Two of these ribs join a snow plough's curved blade to its 12 mm hinge pin. From the pin, x forward and z up, the back of the blade skin is an arc of 207 mm radius about (193, 114). Below (5, 27) it runs straight down, leaning 25° forward; from 70 mm down that straight, a 5 mm wear strip lies behind it. The rib also holds a 12 mm spring bar at (−43, 72), 16 mm square stop bars at (−31, 114) and, turned 72°, at (11, −46), and a 20 mm square tube at (11, 232) against the skin. A second such tube butts on its side at (18, −25). A skid shoe needs M6 bolts at (−33, −58) and (−11, −58). A corner knock puts 4.1 kN on one pin hole. Forty a year.

Everything that the blade hangs on, strikes or is pulled by meets in this side view, so one plate takes it all. It is laser cut from S235 and welded to the back of the skin along its curve.

The knock decides the thickness. At 8 mm the pin presses its hole with 4,100 N on 12 × 8 mm, or 43 MPa, and the plate gives the side tube firm ground to pass the knock on. The round holes are drilled after cutting.

Slots with 0.3 mm of play hold the stop bars at their angles for welding. The upper tube's slot is open toward the skin, so the tube lies against it. Below the hinge the plate reaches down and back to the shoe's bolts, and its front edge stays 2 mm clear of the wear strip.

The part in build123d (millimetres):

```python
"""Hinge rib. Points are given in the robot's side view, forward of the rear axle and up from the ground.
The solid's origin is on the pin's axis at mid thickness; x is forward, and the brief's z is y here."""

import math
from build123d import *

THIN = 2
CLEAR = {3: 3.4, 4: 4.5, 5: 5.5, 6: 6.6, 8: 9}  # clearance holes


def polar(r, angle, about=(0, 0)):
    return about[0] + r * math.cos(math.radians(angle)), about[1] + r * math.sin(math.radians(angle))


PIN_HOLE = 12.2
BLADE_R = 205
BLADE_C = (906, 244)
FOOT_LEAN = 25
STRIP_T = 5
EDGE_BOLT_AT = 89
RIB_FOOT = 64
RIB_TOP = 58
HINGE_RIB_T = 8
BLADE_TUBE = 20
TOP_TUBE_ANGLE = 33
SKID_BOLTS = [(680, 72), (702, 72)]
RIB_LOW = 60
BEAM = 40
BEAM_Z = 140
TRIP = (713, 130)
TRIP_RANGE = (0, 72)  # at the end the edge trails, and the foot is a ramp of 35 degrees that rides over what it met
STOP_W, STOP_PAD, STOP_SQUEEZE, STOP_LEVER = 16, (30, 28, 8), 1, 40  # at the end of the trip, one bar meets a pad under the beam
STOP_OFF = BEAM / 2 + STOP_PAD[2] - STOP_SQUEEZE + STOP_W / 2
BUFFER_X = 644
BUFFER_Z = 244
BUFFER_H = 30
STOP_BARS = list(zip([(BUFFER_X + BUFFER_H + STOP_W / 2, BUFFER_Z), polar(BEAM_Z - TRIP[1] - STOP_OFF, 90 + TRIP_RANGE[1], polar(-STOP_LEVER, TRIP_RANGE[1], TRIP))], TRIP_RANGE))
SPRING_FRONT = (670, 202)


def outline(corners):
    """A polygon; a third number at a corner is its radius."""
    with BuildSketch() as sketch:
        with BuildLine():
            Polyline(*[c[:2] for c in corners], close=True)
        make_face()
        for c in corners:
            if len(c) > 2:
                fillet(sketch.vertices().sort_by_distance((*c[:2], 0))[0], c[2])
    return sketch.sketch


def holes(places, d):
    with BuildSketch() as sketch:
        with Locations(*places):
            Circle(d / 2)
    return sketch.sketch


def datum(point, t):
    """Sketch plane of a plate that is drawn in the robot's side view, with its origin at that point."""
    return Plane(origin=(-point[0], -point[1], -t / 2))


CUT = Mode.SUBTRACT


def on_curve(angle, behind=0):
    """A point behind the blade's face, so many degrees above its hollow."""
    return polar(BLADE_R + behind, 180 - angle, BLADE_C)


def on_foot(down, behind=0):
    return polar(down, FOOT_LEAN - 90, on_curve(-FOOT_LEAN, behind))


TOP_TUBE = on_curve(TOP_TUBE_ANGLE, THIN + BLADE_TUBE / 2)


def rib_sketch(back):
    """What lies between the skin and a back edge, given from the top down."""
    with BuildSketch() as sketch:
        add(outline([on_foot(RIB_FOOT, THIN), on_foot(0, THIN), BLADE_C, on_curve(RIB_TOP, THIN + 8), *back]))
        add(holes([BLADE_C], 2 * (BLADE_R + THIN)), mode=CUT)
    return sketch.sketch


x, z = SPRING_FRONT
clear = THIN + STRIP_T + 2  # of the wear strip
back = [(*on_curve(38, 40), 40), (x - 8, 270, 60), (x - 17, z, 40), (SKID_BOLTS[0][0] - 12, RIB_LOW, 10), (740, RIB_LOW, 8), (*on_foot(EDGE_BOLT_AT, clear), 5), on_foot(RIB_FOOT, clear)]
with BuildPart() as rib:
    with BuildSketch(datum(TRIP, HINGE_RIB_T)):
        add(rib_sketch(back))
        with Locations(Location(polar(2, -TOP_TUBE_ANGLE, TOP_TUBE), -TOP_TUBE_ANGLE)):
            Rectangle(BLADE_TUBE + 4.2, BLADE_TUBE + 0.2, mode=CUT)
        with Locations(*[Location(place, turn) for place, turn in STOP_BARS]):
            Rectangle(STOP_W + 0.3, STOP_W + 0.3, mode=CUT)
        add(holes([TRIP, SPRING_FRONT], PIN_HOLE), mode=CUT)
        add(holes(SKID_BOLTS, CLEAR[6]), mode=CUT)
    extrude(amount=HINGE_RIB_T)

result = rib.part
```
